- Closes a quadcopter's folding arm from below, houses the lower part of its motor, and makes the arm click in its spread and folded positions.
- Datum: pivot axis, x toward the rotor, z from the ground; mm.
- Arm: underside z 13.65, 5.4 wide; skirts 4.0 apart up to x 11.3. Two pins, 1.1 in diameter, at (12.9, ±1). Two holes, 1 in diameter, run right through it at (4.9, ±1.6) and stay open below. The motor pod, 8.7 across at x 18.8, starts at z 16.5. It has two openings, 3.4 wide, at ±120° from x, in ears that reach 5.4 from the pod's axis; the openings' outer walls stand 4.75 from that axis, with ledges at z 20.9.
- Motor: 7 in diameter, bottom at z 6.5; it warms, and is pushed down when the propeller is pressed on. Two 0.5 leads rise on the pivot side.
- Body: floor at z 13.5, with tapered grooves 0.6 deep, 0.7 wide at 0.4 depth, flanks at 50°, 3 to 6.4 from the pivot.
- Foot: 2 stem, through an underside at z 3.
- 800,000 a year; snap-together assembly.

Closing, clicking and holding the motor all need plastic that bends, so this is one nylon moulding.

The cup hangs from z 16.5 to 3, with 0.67 mm walls and an outside that continues the pod. Three 1.8 mm slots cool the motor, and a duct on the pivot side takes the leads. Four ribs end 0.15 mm under the motor and back it during pressing. That push passes to two hooks, 3 mm wide, on the pod's ledges. Their catch faces lean 10°, so a pull draws them further in.

The floor runs on between the skirts as a spring finger, 8.3 mm long and 3.8 wide, tapering from 1.3 to 0.7 mm. Its tooth is drawn 0.6 mm below the body's floor; seated on the groove's flanks at 0.4, it stays pressed by 0.2. Riding out bends it 0.6 mm, at most 1.5 x 1.3 x 0.6 / 7.8² = 1.9 % strain, which nylon takes.

The model, in build123d:

```python
"""Arm cover. The arm's underside, the motor cup and the detent"""

import math
from build123d import *

ARM_LENGTH = 18.8
NYLON_WALL = 0.8
DRAFT = 0.6
PLAY = 0.1
END_PLAY = 0.15  # under each arm, and behind every catch
SEAM = 16.5
LUG_FLOOR = 13.5
ARM_WIDTH = 5.4
ARM_BOTTOM = LUG_FLOOR + END_PLAY
ROOT_HOLE_X, ROOT_HOLE_Y, ROOT_HOLE_D = 4.9, 1.6, 1
SKIRT = 0.7
FINGER_ROOT, FINGER_END, FINGER_THICK, FINGER_TIP = 11.5, 3.2, 1.3, 0.7
DETENT, DETENT_PRELOAD, DETENT_FLANK, TOOTH_LAND, TOOTH_LENGTH = 0.4, 0.2, 50, 0.7, 1  # with the friction of an O-ring at the pivot, about 3 N at the pod let an arm go
DOWEL_X, DOWEL_D, DOWEL_GAP = 12.9, 1.1, 0.9
POD_D = 8.7
POD_BOTTOM = 3
POD_TOP = 23.3
EAR_ANGLE = 120
EAR_D = 10.8
EAR_TOP = 20.9
HOOK_FACE, HOOK_THICK, HOOK_WIDTH, HOOK_BARB, HOOK_UNDERCUT, HOOK_CATCH = 4.65, 0.7, 3, 0.45, 10, EAR_TOP + END_PLAY
CUP_WALL, CUP_DRAFT, CUP_SLOT, CUP_SLOT_FOOT, CUP_SLOT_TOP, DUCT_WIDTH, DUCT_REACH = 0.67, 0.8, 1.8, 3.2, 11.5, 1.9, 4.5
FOOT_STEM = 2
MOTOR_D = 7
MOTOR_LENGTH = 16
MOTOR_TOP = POD_TOP - NYLON_WALL
MOTOR_Z = MOTOR_TOP - MOTOR_LENGTH
UP = (Align.CENTER, Align.CENTER, Align.MIN)
OUT = (Align.MIN, Align.CENTER)


def level(z):
    return Plane.XY.offset(z)


def tooth(plane, sunk, depth):
    """On a plane across the arm: the detent tooth with its tip sunk so far under the lug's floor, drawn from the arm's underside down to depth."""
    run = 1 / math.tan(math.radians(DETENT_FLANK))
    side = [(TOOTH_LAND / 2 + (z - LUG_FLOOR + sunk) * run, z) for z in (LUG_FLOOR - depth, ARM_BOTTOM)]
    with BuildSketch(plane) as section:
        Polygon(*side, *[(-y, z) for y, z in side[::-1]], align=None)
    return section.sketch


def round_pod(*angles):
    """Frames on the motor's axis, turned from the arm's direction."""
    return [Location((ARM_LENGTH, 0), angle) for angle in angles]


def pod_arc(profile, width, taper=DRAFT):
    """A profile of radius and height, swept round the motor's axis at both eyes, and so wide at the seam."""
    low = min(z for _, z in profile)
    with BuildPart() as arc:
        with BuildSketch(Plane.XZ):
            Polygon(*profile, align=None)
        revolve(axis=Axis.Z)
        with BuildSketch(level(low)):
            Rectangle(EAR_D, width + 2 * (SEAM - low) * math.tan(math.radians(taper)), align=OUT)
        extrude(amount=POD_TOP - low, taper=taper, mode=Mode.INTERSECT)
    return [place * arc.part for place in round_pod(EAR_ANGLE, -EAR_ANGLE)]


def undercut(radius, z):
    """A point on a catch face that is z high at the hook's stem. It falls outward, so that a pull draws the hook in."""
    return radius, z - (radius - HOOK_FACE) * math.tan(math.radians(HOOK_UNDERCUT))


def root_holes():
    return Locations((ROOT_HOLE_X, ROOT_HOLE_Y, ARM_BOTTOM), (ROOT_HOLE_X, -ROOT_HOLE_Y, ARM_BOTTOM))


def dowels():
    return Locations(*[(DOWEL_X, side * (DOWEL_GAP + DOWEL_D) / 2, ARM_BOTTOM) for side in (1, -1)])


def cup_room(wall=0):
    """The inside of the motor cup and of the duct in which the leads rise, or with wall their outside."""
    bottom = POD_BOTTOM + (0 if wall else NYLON_WALL)
    with BuildPart() as cup:
        with BuildSketch(level(SEAM)):
            with Locations((ARM_LENGTH, 0)):
                Circle(POD_D / 2 - CUP_WALL + wall)
                Rectangle(DUCT_REACH + wall, DUCT_WIDTH + 2 * wall, align=(Align.MAX, Align.CENTER))
        extrude(amount=bottom - SEAM, taper=CUP_DRAFT)
    return cup.part


def cup_slots():
    """Three cooling slots up the cup's wall."""
    with BuildPart() as slots:
        with BuildSketch(level(POD_BOTTOM)):
            with Locations(*round_pod(0, 90, -90)), Locations((CUP_SLOT_FOOT, 0)):
                Rectangle(2, CUP_SLOT, align=OUT)
        extrude(amount=CUP_SLOT_TOP - POD_BOTTOM, taper=CUP_DRAFT)
    return slots.part


def cover_hooks():
    """Two curved snap hooks: their feet grow out of the cup, and their barbs catch on the pod's eyes."""
    back, barb, top = HOOK_FACE - HOOK_THICK, HOOK_FACE + HOOK_BARB, HOOK_CATCH + 1.3
    return pod_arc([(back - 0.2, ARM_BOTTOM), (POD_D / 2 - 0.25, ARM_BOTTOM), (HOOK_FACE - 0.05, SEAM), (HOOK_FACE, HOOK_CATCH), undercut(barb, HOOK_CATCH),
                    (barb, HOOK_CATCH + 0.3), (HOOK_FACE - 0.05, top), (back + 0.02, top), (back - 0.06, SEAM)], HOOK_WIDTH + 0.1)


with BuildPart() as cover:
    add(cup_room(CUP_WALL))
    chamfer(cover.faces().sort_by(Axis.Z)[0].edges(), 0.5)
    with Locations((FINGER_ROOT, 0, ARM_BOTTOM)):
        Box(ARM_LENGTH - FINGER_ROOT, ARM_WIDTH, SEAM - ARM_BOTTOM, align=(Align.MIN, Align.CENTER, Align.MIN))
    add(cover_hooks())
    add(cup_room(), mode=Mode.SUBTRACT)
    with Locations((FINGER_ROOT, 0, ARM_BOTTOM + FINGER_THICK)):
        Box(ARM_LENGTH - FINGER_ROOT, ARM_WIDTH - 2 * NYLON_WALL, SEAM - ARM_BOTTOM - FINGER_THICK, align=(Align.MIN, Align.CENTER, Align.MIN), mode=Mode.SUBTRACT)
    add(cup_slots(), mode=Mode.SUBTRACT)
    # Four ribs stand just under the motor, and back it when a propeller is pressed on
    with BuildSketch(level(POD_BOTTOM + NYLON_WALL)):
        with Locations(*round_pod(45, -45, 135, -135)), Locations((MOTOR_D / 2 - 0.9, 0)):
            Rectangle(1.2, NYLON_WALL, align=OUT)
    extrude(amount=MOTOR_Z - END_PLAY - POD_BOTTOM - NYLON_WALL, taper=DRAFT)
    # The floor runs on between the arm's skirts as a tapered spring finger. Its tooth is drawn into the lower lug's groove by the preload
    with BuildSketch(Plane.XZ):
        Polygon((FINGER_END, ARM_BOTTOM), (FINGER_ROOT, ARM_BOTTOM), (FINGER_ROOT, ARM_BOTTOM + FINGER_THICK), (FINGER_END, ARM_BOTTOM + FINGER_TIP), align=None)
    extrude(amount=ARM_WIDTH / 2 - SKIRT - PLAY, both=True)
    extrude(tooth(Plane.YZ.offset(FINGER_END), DETENT + DETENT_PRELOAD, DETENT + DETENT_PRELOAD), amount=TOOTH_LENGTH)
    # Notches under the arm's holes, and holes for the dowels and the foot
    with root_holes():
        Cylinder(ROOT_HOLE_D / 2, FINGER_THICK, align=UP, mode=Mode.SUBTRACT)
    with dowels():
        Cylinder(DOWEL_D / 2 + 0.02, FINGER_THICK, align=UP, mode=Mode.SUBTRACT)
    with Locations((ARM_LENGTH, 0, POD_BOTTOM)):
        Cylinder(FOOT_STEM / 2, NYLON_WALL, align=UP, mode=Mode.SUBTRACT)

result = cover.part
```
